A transformer's oil tank, 1200 x 470 mm inside with walls 4 mm thick, needs a flange on its upper edge to which a flat cover is bolted oil-tight; 40 are made a year. From the tank's centre, the cover's holes for M10 bolts form a row of twelve at 115 mm pitch along each long side, 270 mm out, and a row of four at 108 mm pitch across each end, 635 mm out. A rubber gasket covers the first 48 mm outward from the tank's inner face, and a 4 mm square bar that limits its squeeze is welded on from 52 to 56 mm. Inside, the pressure can reach 0.3 bar, which lifts the cover with 0.03 x 1200 x 470 = 16.9 kN.

The gasket needs one unbroken face, so the rim is a single frame cut from plate, with no welded corners under the rubber. Its inner edge is flush with the tank's 1200 x 470 mm. It is 60 mm wide, which takes the gasket and the stop bar and leaves 4 mm outside the bar for its weld.

The 32 holes are tapped M10 straight through, so nobody has to hold nuts under the flange. They lie 35 mm out from the inner edge, beyond the 4 mm wall, and thus open into air and not into oil. Between oil and thread there are 30 mm of gasket.

Pressure adds only 16,900 / 32 = 530 N to each bolt. The plate is 10 mm thick, which gives an M10 thread its own diameter in length.

S235 welds readily to the tank. The frame is laser-cut, drilled and tapped, and painted after welding.

The model, in FreeCAD:

```python
"""Tank rim."""

import FreeCAD as App
import Part
from FreeCAD import Vector

SIDES = (-1, 1)
TANK_L, TANK_W = 1200, 470  # inside
RIM_W = 60
RIM_T = 10
RIM_BOLTS = [(115 * (k - 5.5), side * (TANK_W / 2 + 35)) for k in range(12) for side in SIDES] + [(side * (TANK_L / 2 + 35), 108 * (k - 1.5)) for k in range(4) for side in SIDES]


def block(xs, ys, zs):
    """A box between the given faces."""
    return Part.makeBox(xs[1] - xs[0], ys[1] - ys[0], zs[1] - zs[0], Vector(xs[0], ys[0], zs[0]))


def about(size, middle=0):
    """The two faces of a size about its middle."""
    return middle - size / 2, middle + size / 2


def tank_lid(zs, w, d):
    """The rim's outline and bolt holes, before its opening is cut."""
    lid = block(about(TANK_L + 2 * w), about(TANK_W + 2 * w), zs)
    corners = [e for e in lid.Edges if abs(e.CenterOfMass.z - sum(zs) / 2) < 1e-6]
    lid = lid.makeFillet(15, corners)
    holes = [Part.makeCylinder(d / 2, zs[1] - zs[0], Vector(x, y, zs[0])) for x, y in RIM_BOLTS]
    return lid.cut(holes)


zs = (0, RIM_T)
w = RIM_W
d = 10

result = tank_lid(zs, w, d).cut(block(about(TANK_L), about(TANK_W), zs))
Part.show(result)
```
